Foam tape makes a half turn round this pulley, in a loop that grows and shrinks as a robot lays tape.
- The tape comes in and leaves in two parallel planes, 26 mm apart. The axle leans 35° from square to them, so the turn itself must carry the tape across.
- The tape is up to 16 mm wide and runs in a 17 mm lane that starts 2.9 mm from the axle's seat.
- Two 685 bearings (5 x 11 x 5) stand on the axle, from 3.4 to 8.4 mm and from 14.4 to 19.4 mm from that seat. The screw's head, 8 mm across, begins at 20 mm.
- The load is 10 N in use and 27 N at most, at 300 mm/s of tape.
- Keep within 28 mm of the axis.
- It must hold its bearings at 40 °C in damp air. Yearly need: 100.

The diameter follows from the shift between the planes: 26 / sin 35° = 45.3 mm. Flanges 3 mm high and 1.5 mm thick keep the tape in its 17 mm lane, and bring the pulley to 51.3 mm, inside the 56 mm allowed.

The load is small, and a light wheel follows the tape's starts and stops more easily, so it is turned from PA6 bar. Nylon swells when warm and damp, by about 0.09 mm on a bearing's seat. The seats are therefore bored to 10.88 mm, 0.12 under the bearing, so that some press is left.

Each seat ends at a shoulder, 6 mm from the other, with a 9.5 mm bore between them. The bearings lie 2 mm inside the end faces, and the screw's head reaches into the outer seat.

The model, in OpenSCAD:

```openscad
// Buffer pulley. Z = 0 is the start of the tape's lane, 2.9 mm from the axle's seat; Z points to the screw's head.

$fn = 180;

LANE = 17;
OUT_Y = 18; // the tape's planes on its way out and in
IN_Y = 44;
SMALL_BEARING = [5, 11, 5, 6.9];
SHIM_T = 0.5;
NYLON_PRESS = 0.12; // a bearing's seat in nylon is so much under size, as it grows by 0.09 when warm and damp
FLANGE_W = 1.5;
BUFFER_LEAN = 35;
BUFFER_R = (IN_Y - OUT_Y) / 2 / sin(BUFFER_LEAN);

// Revolves a half section [diameter, z] about Z.
module turned(profile) {
    rotate_extrude()
        polygon([for (p = profile) [p[0] / 2, p[1]]]);
}

radius = BUFFER_R;
flange = BUFFER_R + 3;
track = LANE;

seat = SMALL_BEARING[1] - NYLON_PRESS;
depth = SMALL_BEARING[2] + SHIM_T;
near = (LANE - track) / 2;
far = (LANE + track) / 2;
d = 2 * radius;
over = FLANGE_W - near;
rim = [
    [2 * flange, -over],
    [2 * flange, near],
    [d, near],
    [d, far],
    [2 * flange, far],
    [2 * flange, LANE + over],
];

turned(concat(
    [[seat + 0.6, -over]],
    rim,
    [
        [seat + 0.6, LANE + over],
        [seat, LANE + over - 0.3],
        [seat, LANE - depth],
        [9.5, LANE - depth],
        [9.5, depth],
        [seat, depth],
        [seat, 0.3 - over],
    ]
));
```
